A toy robot moves by being shaken. Your part does the shaking: on the motor's upper shaft end it must pull 1.5 to 2 N sideways, going round at 8,300 rpm.

Measure from the motor's end cap, z = 0, upward:
- the shaft is 2.0 mm and ends at z 12, with a knurl of 2.04 mm from z 7.5 to 11.5;
- clips, terminals and a capacitor reach up to z 4.3;
- the room above is free to radius 24 and z 25; beyond it run the motor's leads.

The motor's upper bearing is a small bronze bush near z = 0, so keep the weight low. Free speed is 12,000 rpm. The part is fitted at the factory. The number needed is 100,000 a year, at the lowest price you can reach.

At 8,300 rpm, or 869 rad/s, an unbalance of 2.2 g mm, or 2.2e-6 kg m, pulls 2.2e-6 × 869² = 1.66 N. That is so little unbalance that plastic alone can give it, so there is no metal weight to buy or fit: one moulding in PP.

It is a disc of 40 mm. One half carries a thin rim, 9 mm high and stiffened by six ribs. The other half has thirteen holes and is 2 mm thick, against 1.1 under the rim; that thickness trims the balance to the value wanted.

The disc's underside is at z 6, which is 1.7 mm above the capacitor and as near the bearing as is sensible. The hub takes 6 mm of shaft in a 1.95 mm bore, 0.09 under the knurl, and its closed top stops the press at the right height.

Rim, ribs and hub all stand up from the disc, so a mould in two halves makes it.

The part in CadQuery (millimetres):

```python
"""Eccentric."""

from math import radians, tan
import cadquery as cq

WALL = 1.3
THIN = 1.2  # small mouldings
DEEP_DRAFT = 0.6  # tall walls
FLOOR_Z = 55  # height above the desk of the underside of the floor that carries the motor
MOTOR_L = 25
SHAFT_D = 2
SHAFT_BACK = 12
MOTOR_Z = FLOOR_Z + WALL
HUB_D, HUB_BORE = 5, SHAFT_D - 0.05
DISC_T = 1.1
ECCENTRIC_R, ECCENTRIC_H, ECCENTRIC_Z = 20, 9, MOTOR_Z + MOTOR_L + 6
LIGHTENING = [(8, 3), (12.3, 4), (16.4, 6)]  # radius and count of the holes
PERFORATED_T = 2  # the thickness of the perforated half sets the unbalance


def lean(height, angle=DEEP_DRAFT):
    return height * tan(radians(angle))


def lengthwise(points, y):
    """A front outline (x, z) drawn out from -y to y."""
    return cq.Workplane("XZ").polyline(points).close().extrude(y, both=True)


def turned(points):
    """An outline (r, z) turned about the upright axis."""
    return cq.Workplane("XZ").polyline(points).close().revolve(360, (0, 0, 0), (0, 1, 0))


def make_eccentric():
    """A disc with a weighting rim on one half and holes in the other: about 2.2 g mm out of balance.

    The origin lies on the shaft's axis in the disc's underside, which is z 6 in the brief.
    """
    r, h, t = ECCENTRIC_R, ECCENTRIC_H, DISC_T
    shaft_end = MOTOR_Z + MOTOR_L + SHAFT_BACK - ECCENTRIC_Z

    wheel = turned([(r, 0), (r - 0.1, h), (r - 0.85, h), (r - 0.95, t), (r - 3, t), (r - 3, 0)])
    rib = (
        cq.Workplane("XY", origin=(r - 1.35, 0, t))
        .rect(1.9, 0.9)
        .extrude(h - 0.5 - t, taper=DEEP_DRAFT)
    )
    for k in range(6):
        wheel = wheel.union(rib.rotate((0, 0, 0), (0, 0, 1), 18 * (k - 2.5)))
    wheel = wheel.intersect(lengthwise([(2, 0), (2, t), (9, h), (r + 1, h), (r + 1, 0)], r + 1))

    wheel = wheel.union(
        turned(
            [
                (HUB_BORE / 2 + 0.3, 0),
                (r, 0),
                (r - lean(t, 0.9), t),
                (HUB_D / 2, t),
                (HUB_D / 2 - 0.1, shaft_end + THIN),
                (0, shaft_end + THIN),
                (0, shaft_end),
                (HUB_BORE / 2, shaft_end),
                (HUB_BORE / 2, 0.3),
            ]
        )
    )

    perforated = turned(
        [
            (HUB_D / 2 - 0.5, t),
            (r - lean(t, 0.9), t),
            (r - 0.1, PERFORATED_T),
            (HUB_D / 2 - 0.5, PERFORATED_T),
        ]
    ).intersect(
        lengthwise([(-r - 1, t), (1, t), (-1, PERFORATED_T), (-r - 1, PERFORATED_T)], r + 1)
    )
    wheel = wheel.union(perforated)

    for radius, count in LIGHTENING:
        wheel = wheel.cut(
            cq.Workplane("XY")
            .polarArray(radius, 90 + 80 / count + 10, 160 / count, count, fill=False)
            .circle(1.4)
            .extrude(1.5 * PERFORATED_T, both=True)
        )
    return wheel


result = make_eccentric()
```
